Two flat steel links swing on this part, one at each side of the yoke at the root of a robot hand's thumb. The yoke is 10.9 mm wide with a 3 mm reamed bore; each link is 1 mm thick, has a 3 mm bore and lies directly beside the yoke. Together the links load the part with about 100 N across its axis. The thumb's housing closes round it, 7.9 mm from the middle on either side. It goes in from one side when the thumb is mounted, must not work out, and has to come out again for repairs: 500 a year, indoors.

The part has to hold two links in place yet come apart, so I make it a headed sleeve, closed at its far end by a small screw. Yoke and links measure 10.9 + 2 × 1 = 12.9 mm. With 13.2 mm under the head, 0.3 mm of side play remains, and tightening the screw cannot clamp the links.

The hexagon head is 1 mm high and ends 7.6 mm from the middle, inside the housing's 7.9 mm. Its 4 mm flats give a spanner hold while the screw is turned. The shank is 2.97 mm, a running fit in the 3 mm bores, and chamfered to find its way through them.

An M1.6 thread, 3.5 mm deep, leaves a wall of nearly 0.7 mm. Each link's 50 N acts 0.6 mm outside the yoke and bends that tube with only 13 MPa. The sleeve is turned from 303 stainless hexagon bar, so the head needs no milling.

The model, in CadQuery:

```python
"""Yoke pivot."""

import math
import cadquery as cq

PIVOT_D = 3
RUN = 0.03
LEAD_IN = 0.3
HEX_AF = 4
HEX_HIGH = 1
PIVOT_YOKE = 13.2
PIVOT_SCREW_D = 1.6
PIVOT_SCREW_PITCH = 0.35
PIVOT_THREAD = 3.5
PIVOT_DRILLED = 4.8


def pivot(long):
    """A hexagon-headed sleeve, tapped M1.6 at its other end. Origin under the head, the shank toward -z."""
    return (
        cq.Workplane("XY")
        .polygon(6, HEX_AF / math.cos(math.radians(30)))
        .extrude(HEX_HIGH)
        .union(cq.Workplane("XY").circle((PIVOT_D - RUN) / 2).extrude(-long))
        .faces("<Z")
        .edges()
        .chamfer(LEAD_IN)
        .faces("<Z")
        .workplane(origin=(0, 0, -long))
        .cboreHole(PIVOT_SCREW_D - PIVOT_SCREW_PITCH, PIVOT_SCREW_D, PIVOT_THREAD, PIVOT_DRILLED)
    )


result = pivot(PIVOT_YOKE)
```
